A robot sands flat aluminium blocks, and this part is the small table they lie on. One per station, 500 a year.

Its supports are four round posts, 12 mm in diameter, on an 88 x 156 mm rectangle, with M5 threads 14 mm deep in their tops. The block is 60 x 130 x 10 mm. Its underside has two blind holes, 6.2 mm wide and 7 mm deep, 90 mm apart on the long centreline, which also runs along the 156 mm side of the posts. The block must drop on and lift off by hand or gripper, without clamps.

An orbital sander with a 79 mm pad presses down with up to 50 N and drags the block sideways and round. Nothing may stand higher than the block. Expect abrasive dust.

Two dowels in the block's own holes stop it from sliding and turning, and leave its top free for the pad. The table therefore needs two 6 mm reamed holes, 90 mm apart, right through. A 16 mm dowel in a 10 mm plate stands 6 mm proud, 1 mm short of the bottom of the block's hole, so the block rests on the plate and not on the pins.

I saw the plate from 6061 tooling plate, 102 x 182 x 10 mm, and polish it; the stock is already flat. It reaches 7 mm past the post centres in x and 13 mm in y.

The M5 heads sink into 5.2 mm counterbores, so nothing catches the block or the pad. A 16 mm screw then reaches 11.2 mm into the post.

Under 50 N at the centre the plate bends less than 0.01 mm.

The part in build123d (millimetres):

```python
"""Stage."""

import math
from typing import NamedTuple
from build123d import *

PITCH = {2: 0.4, 2.5: 0.45, 3: 0.5, 4: 0.7, 5: 0.8, 6: 1, 8: 1.25}
CLEARANCE = {2: 2.4, 2.5: 2.9, 3: 3.4, 4: 4.5, 5: 5.5, 6: 6.6, 8: 9}
HEAD_SINK = 0.15
STAGE = (102, 182, 10)
STAGE_POSTS = (88, 156)
STAGE_PIN_Y, STAGE_PIN = 45, (6, 16)  # they take the sander's drag
UP = (Align.CENTER, Align.CENTER, Align.MIN)
DOWN = (Align.CENTER, Align.CENTER, Align.MAX)


class Arc(NamedTuple):
    """In an outline: the next corner is reached on an arc through this point."""

    x: float
    y: float


def broken(corners):
    """An outline in which each corner (x, y, c) has a chamfer of c."""
    points = []
    for k, corner in enumerate(corners):
        if len(corner) == 2:
            points.append(corner)
            continue
        here = Vector(*corner[:2])
        for other in (corners[k - 1], corners[(k + 1) % len(corners)]):
            cut = here + (Vector(*other[:2]) - here).normalized() * corner[2]
            points.append((cut.X, cut.Y))
    return points


def outline(corners, plane=Plane.XZ):
    """A closed sketch of lines and arcs; on Plane.XZ it is the half section (radius, z) of a round piece."""
    points = broken(corners)
    with BuildSketch(plane) as sketch:
        with BuildLine():
            for a, b, c in zip(points, points[1:] + points[:1], points[2:] + points[:2]):
                if isinstance(b, Arc):
                    ThreePointArc(a, tuple(b), c)
                elif not isinstance(a, Arc):
                    Line(a, b)
        make_face()
    return sketch.sketch


def grid(dx, dy, z, x0=0, y0=0):
    return [Pos(x0 + x * dx / 2, y0 + y * dy / 2, z) for y in (-1, 1) for x in (-1, 1)]


class Holes(NamedTuple):
    """Like holes, each drilled along -z of its place."""

    places: list
    d: float
    depth: float
    kind: str = "drilled"  # or tapped, reamed, flat
    blind: bool = False
    counterbore: tuple = ()
    pitch: float = 0
    countersink: float = 0

    @property
    def lead(self):
        return self.pitch or PITCH[self.d]

    @property
    def pilot(self):
        """The drill's diameter, and how deep its full diameter goes."""
        if self.kind == "tapped":
            return round((self.d - self.lead) * 20) / 20, self.depth + 2 * self.lead * self.blind
        return (self.d - 0.2, self.depth + self.blind) if self.kind == "reamed" else (self.d, self.depth)

    @property
    def seats(self):
        """Where the screws' heads bear."""
        return [place * Pos(0, 0, -self.counterbore[1] if self.counterbore else -HEAD_SINK if self.countersink else 0) for place in self.places]


def drill(*patterns):
    """Cuts hole patterns in the part that is being built."""
    for holes in patterns:
        d, depth = holes.pilot
        with Locations(*[place * Pos(0, 0, 0.01) for place in holes.places]):
            Cylinder(holes.d / 2, holes.depth + (0.01 if holes.blind else 0.3), align=DOWN, mode=Mode.SUBTRACT)
            if holes.counterbore:
                Cylinder(holes.counterbore[0] / 2, holes.counterbore[1] + 0.01, align=DOWN, mode=Mode.SUBTRACT)
            if holes.countersink:
                Cone(0, holes.countersink / 2 + 0.01, holes.countersink / 2 + 0.01, align=DOWN, mode=Mode.SUBTRACT)
            if holes.blind and holes.kind != "flat":
                point = outline([(0, 0), (d / 2, 0), (d / 2, -depth), (0, -depth - d / 2 * math.tan(math.radians(20)))])
                add(Solid.revolve(point.face(), 360, Axis.Z), mode=Mode.SUBTRACT)


STAGE_BOLTS = Holes(grid(*STAGE_POSTS, STAGE[2]), CLEARANCE[5], STAGE[2], counterbore=(9.5, 5.2))
STAGE_PINS = Holes([Pos(0, y, STAGE[2]) for y in (-STAGE_PIN_Y, STAGE_PIN_Y)], STAGE_PIN[0], STAGE[2], "reamed")


def make_slab(size, *patterns):
    with BuildPart() as slab:
        Box(*size, align=UP)
        drill(*patterns)
    return slab.part


result = make_slab(STAGE, STAGE_BOLTS, STAGE_PINS)
```
